We need a splash cover for the opening at the tail of a cleaning robot, where staff plug in a charger by hand and reach the main switch. The opening is 80 mm wide and 32 high; its centre is the datum. Socket and switch sit behind it, 20 mm to either side.

The shell around the opening is 3.5 mm thick and curved: 62 mm to either side its surface lies about 9 mm further in, and it leans inward by about 7° toward the top. It has two 6 mm holes, level with the centre, 62 mm to either side.

The cover must stay on the robot when in use, let a plug or a finger through, and close again by itself. Expect mop water and detergent. 2,000 a year.

The cover has to give way and spring back for years, so it is one soft piece of moulded TPU with no hinge or spring.

It is 160 × 46 mm with ends rounded at 22 mm. That overlaps the opening by 7 mm above and below, and leaves room at each end for a peg. Its back follows the shell's curve 0.2 mm off the surface, so it lies flat without being forced, and it is 3.8 mm thick.

A slit 96 mm long runs across the middle. It is longer than the opening, so the two lips can fold over the full width for a plug and then close. A slit moulded 2 mm high would always stand open across the 80 mm opening, right in front of the socket, and let splashes through. So the slit is left out of the mould and cut with a blade afterwards, and the lips meet. It ends in two punched 2 mm holes against tearing, which lie over the shell. That stops splashes, not a jet.

Two pegs of 6.3 mm press into the 6 mm holes. The rubbery material takes up the 0.3 mm. But only friction would hold plain pegs, and a plug drawn out through the wet lips could pull the cover off. So each peg has a tapered head on its end, 7.5 mm across and 4 mm long, that snaps in behind the shell, where 16 mm is free. The head starts about 1 mm behind the shell, which slants there and would otherwise press on one side of it. TPU is soft enough for the heads to be pulled out of the mould. Then no screw or glue is needed.

CAD program (CadQuery, mm):

```python
"""Charge flap, drawn where it sits on the robot: X forward from the drive axle, Y to the left, Z up from the floor.
The opening's centre is at about (-190, 0, 895)."""

import math
import cadquery as cq

SEAM_X = 96
BODY = [(193, -245, 449, 316), (450, -237, 424, 307), (720, -211, 381, 286), (1020, -174, 297, 235)]  # z, rear, front, half width
CREASE, FULLNESS = 2, 0.025  # the quarters of the oval meet at twice this angle, for draft
ARCH = (-745, -5, 1040.5)
SWOOSH, SWOOSH_RISE, BEVEL_RISE, BLEND = (-657, -149, 838), 5, 4, 26
HATCH, HATCH_PIN_Y, HATCH_SLIT = (895, 160, 46), 62, (96, 2)  # z, width, height; its pins; the slit's length and the holes at its ends
POD_DENT = 14


def sin(a):
    return math.sin(math.radians(a))


def cos(a):
    return math.cos(math.radians(a))


def tan(a):
    return math.tan(math.radians(a))


def ease(v):
    v = min(max(v, 0), 1)
    return v * v * (3 - 2 * v)


def steps(a, b, count):
    return [a + (b - a) * k / count for k in range(count + 1)]


def rod(start, way, length, d, draft=0):
    """A cylinder or cone of diameter d at start; it widens along the way by draft."""
    start, way = cq.Vector(*start), cq.Vector(*way)
    if draft:
        return cq.Solid.makeCone(d / 2, d / 2 + length * tan(draft), length, start, way)
    return cq.Solid.makeCylinder(d / 2, length, start, way)


def girth(z):
    """Rear, front and half width of the body at this height."""
    weights = [math.prod((z - other[0]) / (row[0] - other[0]) for other in BODY if other is not row) for row in BODY]
    return [sum(w * row[k] for w, row in zip(weights, BODY)) for k in (1, 2, 3)]


def skin_point(z, angle, inset=0):
    """On the body at this height: angle 0 is the nose, 90 the left seam, 180 the tail."""
    front, turn = abs(angle) <= 90, min(abs(angle), 180 - abs(angle)) / 90
    here, above = girth(z), girth(z + 1)
    a, b = (abs(here[k] - SEAM_X * (k < 2)) - inset * math.hypot(1, above[k] - here[k]) for k in (int(front), 2))
    t0, t1 = 0 if front else CREASE, 90 - CREASE
    t, full = t0 + (t1 - t0) * turn, 1 + FULLNESS * sin(180 * turn) ** 2
    dx = full * a * (cos(t) - cos(t1)) / (cos(t0) - cos(t1)) * (1 if front else -1)
    y = full * b * (sin(t) - sin(t0)) / (sin(t1) - sin(t0))
    beyond = lambda circle: (math.hypot(SEAM_X + dx - circle[0], z - circle[1]) - circle[2]) / BLEND
    if front:
        swell = -BEVEL_RISE * ease((520 - z) / 330) * ease(1 - beyond(ARCH)) * ease(dx / 170)
        swell -= POD_DENT * ease((z - 705) / 65) * ease((900 - z) / 75) * ease((215 - y) / 125)
    else:
        swell = SWOOSH_RISE * ease(0.5 - beyond(SWOOSH)) * ease(-dx / 150) * ease((z - 130) / 260)
    grow = 1 + swell / math.hypot(dx, y)
    return cq.Vector(SEAM_X + dx * grow, math.copysign(y * grow, angle), z)


def oval(point, spans=((-90, 90, 30), (90.001, 180, 17), (-180, -90.001, 17))):
    """A closed line round the body through point(angle): the front half and the two rear quarters."""
    runs = [[point(a) for a in steps(*span)] for span in spans]
    for run, before in zip(runs, runs[-1:] + runs):
        run[0] = before[-1]
    return cq.Wire.assembleEdges([cq.Edge.makeSpline(run, parameters=list(range(len(run)))) for run in runs])


def skin(z0, z1, inset=0, pitch=30):
    sections = [oval(lambda a: skin_point(z, a, inset)) for z in steps(z0, z1, max(round((z1 - z0) / pitch), 3))]
    return cq.Workplane(obj=cq.Solid.makeLoft(sections))


def hatch_outline(x):
    """The flap's rounded outline at this x. It has its size at x = -188, and narrows forward by 1 degree of draft."""
    grow = (-188 - x) * tan(1)
    wire = cq.Workplane("YZ", origin=(x, 0, HATCH[0])).rect(HATCH[1] + 2 * grow, HATCH[2] + 2 * grow).val()
    return wire.fillet2D(22 + grow, wire.Vertices())


def hatch_form():
    keep = cq.Workplane(obj=cq.Solid.makeLoft([hatch_outline(-205), hatch_outline(-165)], True))
    keep = keep.cut(skin(840, 950, -0.2))
    for y in (-HATCH_PIN_Y, HATCH_PIN_Y):
        keep = keep.union(rod((-200, y, HATCH[0]), (1, 0, 0), 25, 6.3))
        keep = keep.union(rod((-172, y, HATCH[0]), (-1, 0, 0), 4, 5, 17.35))  # heads, from 5 at the tip to 7.5
    return skin(850, 940, -4), keep


hull, keep = hatch_form()
shell = hull.intersect(keep)

# Cut and punched after moulding. The blade takes nothing away, so the lips meet; its cut is drawn 0.1 wide only to show where it runs
slit = cq.Workplane("YZ", origin=(-210, 0, HATCH[0])).rect(HATCH_SLIT[0], 0.1).extrude(40)
for y in (-HATCH_SLIT[0] / 2, HATCH_SLIT[0] / 2):
    slit = slit.add(rod((-200, y, HATCH[0]), (1, 0, 0), 24, HATCH_SLIT[1]))

result = shell.cut(slit)
```
